- The catch of a robot joint's brake: it turns with the motor shaft until a pin drops into its path.
- Datum: the shaft's axis and the wheel's lower friction face, z = 0.
- It runs on a 25.96 mm sleeve, gripped between two friction washers, 26.2 mm bore and 32 mm outside. They slip at 2.3 N m.
- The pin is 6 mm across and parallel to the shaft, 25 mm from its axis. Its tip waits at z = 2.7 and drops to z = -0.3.
- The joint's gear is 101:1, and the joint may turn no more than 1° before the pin holds.
- Free room to a radius of 35 mm. Dry, up to 80 °C.
- 9,000 a year.

One degree at the joint is 101° at this wheel, so the pin must meet an arm at least that often. Four arms give 90°, or 0.9° at the joint, and leave wide gaps for the pin to fall into. Three would give 1.2°.

The wheel is flat, so it is blanked from C45 sheet in one stroke. At 1.9 mm it is thinner than the pin's reach: the tip waits 0.8 mm above the wheel and ends 0.3 mm below it, so the arm meets the pin over its full thickness.

The arms are 5 mm wide and end at a radius of 26 mm, just past the pin's centre. At slip the pin pushes with about 2.3 / 0.024 = 96 N. At the edge of the 35 mm hub that bends an arm with 620 N mm, or 79 MPa, which C45 bears easily. The hub covers the friction washers fully, and the 26.2 mm bore turns freely on the sleeve. Corners are rounded to 1.5 mm.

The part in build123d (millimetres):

```python
"""Large star wheel."""

import math
from collections import namedtuple
from types import SimpleNamespace
from build123d import *

JOINT_SIZES = dict(
    name=("Large", "Small"),
    r=(58, 37.5),  # barrel and port
    out=(67.2, 50),  # centre to output face
    port=(68.65, 44.65),  # centre to port face
    crotch=((0.5, 1), (3, 1.5)),  # blend of port into barrel, on the output's and on the cap's side
    cheek=(24, 16),  # the same blend at the flanks
    seam=(38.5, 25),
    slant=(21, 23),
    top=(62, 55),
    top_slant=(9, 2),
    cap_round=(10, 10),
    panel_w=(30, 20),
    screw=(4, 3),  # thread of the coupling, gear and flange screws
    coupling_r=(50, 31),
    coupling_screw_l=(16, 14),
    port_thread=(8.5, 5.8),
    keyhole_d=(8.8, 6.8),
    twist=(10, 8),
    spanner_gap=(4, 3),
    spanner_jaw=((2.6, 13, 2.6), (2, 10, 2)),  # of the torque spanner for the seam: thick, wide, and how far its tips pass the screw's axis
    coupling_torque=((1.2, 2.4), (0.5, 1)),  # N m, in two rounds
    hub_d=(90, 54),
    hub_h=(10, 7),
    hub_grip=(6, 5),  # flange under the heads of its screws
    dish_d=(60, 32),
    gear_d=(110, 70),  # strain wave gear, sizes 25 and 14
    gear_screws=((51, 12, 35), (32, 9, 25)),  # circle radius, count, length
    spline_d=(85, 50),
    spline_w=(10, 6),
    spline_screws=((38.5, 12, 25), (22, 8, 16)),
    cup_d=(62, 35),
    race_w=(19, 14),
    roller=(3.5, 2.4),  # half diagonal of a crossed roller
    seal=((95, 5), (57, 3.5)),  # outside, width
    brim_d=(92, 56),
    brim_t=(3.5, 2.5),
    end_plate_t=(4, 2.5),
    end_plate_pilot=(1.9, 1.5),  # reaches into the brim, and stays clear of the flexspline's diaphragm
    cam_bore=(27, 17),
    front_bearing=("6805", "6802"),
    rear_bearing=("6805", "6803"),
    rear_fit=(0.02, 0.015),  # of the rear bearing (C4) in the aluminium end plate: tight to 65 C, and under 0.01 free at 80 C
    preload=(130, 50),  # N on the shaft's bearings, over the wave generator's thrust of 120 and 40 N at peak torque
    axle_bearing=("F6703", "F6700"),
    stator_d=(85, 50),
    shrink_fit=(0.1, 0.07),  # of the stator; the housing grows away by half of it at 80 C
    stack=(16, 13),
    coil_ends=(5.5, 4),
    phase_r=(38, 21.4),  # where the motor's leads leave the coils
    amps=(12, 2.5),  # in the winding at the motor's rated torque
    rotor_d=(56, 26),
    rotor_bore=(24, 16),
    tail_d=(22, 14),  # motor shaft under the brake
    axle_d=(17, 10),
    axle_bore=(14, 8),
    axle_press=(0.07, 0.055),  # interference on diameter, turned into turned
    press=(0.04, 0.03),  # the same, of reamed hubs on the ground motor shaft
    brake_force=(225, 55),  # N on two linings at 0.35: the joint slips at 231 and 41 N m, over the drive's peak and under the gear's limit
    clip_lug=(4.4, 3.9),  # height of the lugs of the clutch's circlip (DIN 471)
    room_r=(53.5, 34),  # inside of the barrel behind the motor
    pocket_w=(7, 6),
    boss_d=(8.5, 6.5),
    rib_depth=(18, 9),
    window_w=(14, 10),
    post_r=(49, 30),
    post_angles=((45, 135, 225, 315), (60, 180, 300)),
    cap_posts=((20, 10, 10, 20), (10, 10, 10)),
    star_r=(25, 18),  # radius of the brake pin's axis; the star wheel's tips reach 1 mm beyond it
    encoder_d=(30, 22),
    meanders=(5, 3),
    notch_r=(45, 27.5),  # floor of the wire notches in plates and board
    # The drive board's sockets: power and bus from the port (J1, J3) and from the axle (J2, J4), motor, brake, fused power for the wrists
    sockets=(dict(J1=(17, 25), J2=(-3, 38), J3=(16, 40), J4=(-19, 27), J5=(-22, -23.5), J8=(-15, -38), J9=(-15, 41)),
             dict(J1=(-2.5, 27), J2=(-2.5, 17), J3=(5, 27), J4=(-14, 20), J5=(-16.5, -16.5), J8=(-13.5, -24.5))),
    loft=(52, 46),  # level of the wire loops under the cap
    loft_turn=(((0.7, 30, -1), (0.35, 50, 2)), ((0.7, 35, -2), (0.6, 95, -2), (0.55, 150, 0), (0.3, 195, 3))),  # share of post_r, angle from the tie, rise
    leads=((76, 22, 34, 22), (60, 17, 22, 12)),  # free lengths for motor, brake, motor encoder and output encoder
    bundle=(4, 2.6),  # across the power and bus wires that feed a joint
    tails=(dict(J1=36, J2=39, J3=22, J4=22, J9=24), dict(J1=20, J2=35, J3=14, J4=27)),  # free lengths from the plugs to their ties
    side_sockets=((36, 40), (19, 26)),  # radii of J6 for the motor encoder and J7 for the output encoder
)
LARGE, SMALL = (SimpleNamespace(**{key: pair[k] for key, pair in JOINT_SIZES.items()}) for k in (0, 1))
LIP = 2
PILOT_PLAY = 0.1
RIM_H = 2.5
RING_STEP = 1
RING_T = 0.8
COUPLING_ANGLES = [side * a for side in (1, -1) for a in range(30, 180, 30)]
CLIP_PLAY = 0.05
COVER_T = 1.9
COOLER_T = 3.04
STAR_T = 1.9
BOARD_T = 1.6
LOWER_POST = 12
SPACER_H = 3
UPPER_POST = 10
STAR_HEIGHT = 3
BRAKE_FLANGE = 2.3
CLUTCH_PLAY = 0.2
LINING_T = 0.8
WASHER_T = 0.76
BRAKE_SPRING_GAP = 2.5
STAR_ARMS, STAR_ARM_W = 4, 5
GUIDE_D = 8
SOLENOID_SCREWS = 6
READER_ANGLE = 333
BEARINGS = {"6802": (15, 24, 5), "6803": (17, 26, 5), "6805": (25, 37, 7), "F6700": (10, 15, 4), "F6703": (17, 23, 4)}
Clip = namedtuple("Clip", "t wall groove_d groove_w land")  # a retaining ring, its groove, and the least metal beyond that
SHAFT_CLIPS = {17: Clip(1, 1.7, 16.2, 1.1, 1.2), 18: Clip(1.2, 2.4, 17, 1.3, 1.5), 25: Clip(1.2, 2.2, 23.9, 1.3, 1.7), 26: Clip(1.2, 3.1, 24.9, 1.3, 1.7)}  # DIN 471
BORE_CLIPS = {26: Clip(1.2, 2.4, 27.2, 1.3, 1.8), 37: Clip(1.5, 3.3, 39, 1.6, 3)}  # DIN 472


def sin(angle):
    return math.sin(math.radians(angle))


def cos(angle):
    return math.cos(math.radians(angle))


def polar(r, angle):
    return r * cos(angle), r * sin(angle)


def circle_of(r, count):
    """Evenly spaced places that straddle +X."""
    return [polar(r, (k + 0.5) * 360 / count) for k in range(count)]


for j in (LARGE, SMALL):
    j.face = -j.out
    j.rim_top = j.face + RIM_H + RING_STEP
    j.mouth = j.rim_top + j.spanner_gap
    j.ring_r = j.r - 2 * RING_T
    j.ring_w = j.spanner_gap + 2 * RING_STEP
    j.pilot_r = j.r - LIP - PILOT_PLAY / 2
    j.gear_face = j.face + j.hub_h
    j.race = j.gear_face + j.spline_w
    j.brim = j.race + j.race_w
    j.end_plate = j.brim + j.brim_t
    j.seat = j.end_plate + j.end_plate_t
    j.front_z = j.gear_face - 0.5 - BEARINGS[j.front_bearing][2]
    j.rear_z = j.seat - 2 - BEARINGS[j.rear_bearing][2]
    j.shaft_clip, j.bore_clip = SHAFT_CLIPS[BEARINGS[j.rear_bearing][0]], BORE_CLIPS[BEARINGS[j.rear_bearing][1]]
    j.bore_clip_z = j.rear_z - CLIP_PLAY - j.bore_clip.t
    j.shaft_clip_top = j.rear_z + BEARINGS[j.rear_bearing][2] + CLIP_PLAY + j.shaft_clip.t
    j.cam_top = j.race + 2
    j.stator_seat = j.stator_d - j.shrink_fit
    j.iron = j.seat + j.coil_ends + 1
    j.iron_top = j.iron + j.stack
    j.deck = j.iron_top + j.coil_ends + 1
    j.star = j.deck + STAR_HEIGHT
    j.linings = (j.star - LINING_T, j.star + STAR_T)
    j.washer = j.linings[0] - WASHER_T
    j.sleeve_r = j.tail_d / 2 + 2
    j.clutch_bore = 2 * j.sleeve_r + CLUTCH_PLAY
    j.brake_clip = SHAFT_CLIPS[2 * j.sleeve_r]
    j.clip = j.washer - BRAKE_SPRING_GAP - j.brake_clip.t
    j.brake = j.clip - j.brake_clip.land
    j.disc = j.linings[1] + LINING_T + BRAKE_FLANGE
    j.shaft_end = j.disc + 1.6
    j.cooler = j.deck + COVER_T + LOWER_POST
    j.cooler_top = j.cooler + COOLER_T
    j.board = j.cooler_top + SPACER_H
    j.board_top = j.board + BOARD_T
    j.tether = j.board_top + UPPER_POST
    j.axle_end = j.tether + 1
    j.disc_r = j.star_r - GUIDE_D / 2 - 0.5
    j.reader_r = j.disc_r + 2
    j.wire_r = j.room_r - 0.3 - j.pocket_w / 2
    j.pin_at = (0, -j.star_r)
    j.posts = [polar(j.post_r, a) for a in j.post_angles]
    j.coupling_spots = [polar(j.coupling_r, a) for a in COUPLING_ANGLES]
    j.gear_spots = circle_of(*j.gear_screws[:2])
    j.spline_spots = circle_of(*j.spline_screws[:2])
    j.solenoid_spots = [(side * SOLENOID_SCREWS, -j.star_r) for side in (1, -1)]
    j.reader_spots = [tuple(Vector(j.reader_r + 2.5, side * 4).rotate(Axis.Z, READER_ANGLE))[:2] for side in (1, -1)]
    j.encoder_spots = [(0, side * (j.encoder_d / 2 - 2.2)) for side in (1, -1)]
    j.port_face = Plane((j.port, 0, 0), x_dir=(0, 0, 1), z_dir=(1, 0, 0))
    j.bridge = (j.sockets["J5"][0], j.sockets["J5"][1] + j.r * 0.3)  # middle of the power stage
    j.pad = (round(j.r * 0.39), round(j.r * 0.32))


def bar(a, b, width, mode=Mode.ADD):
    """A round-ended bar between two centres, in the current sketch."""
    SlotCenterPoint(((a[0] + b[0]) / 2, (a[1] + b[1]) / 2), b, width, mode=mode)


def round_corners(sketch, radius, near=lambda corner: True):
    """Fillets the sharp corners of a sketch's outline."""
    edges = sketch.faces()[0].outer_wire().order_edges()
    sharp = [a @ 1 for a, b in zip(edges, edges[1:] + edges[:1]) if (a % 1).get_angle(b % 0) > 5]
    fillet([v for v in sketch.vertices() if near(v) and any((Vector(v) - p).length < 1e-4 for p in sharp)], radius)


j = LARGE

with BuildPart() as star:
    with BuildSketch() as outline:
        Circle(j.sleeve_r + 4.5)
        with PolarLocations(0, STAR_ARMS, 180 / STAR_ARMS):
            bar((0, 0), (j.star_r + 1 - STAR_ARM_W / 2, 0), STAR_ARM_W)
        round_corners(outline, 1.5)
        Circle(j.clutch_bore / 2, mode=Mode.SUBTRACT)
    extrude(amount=STAR_T)

result = star.part
```
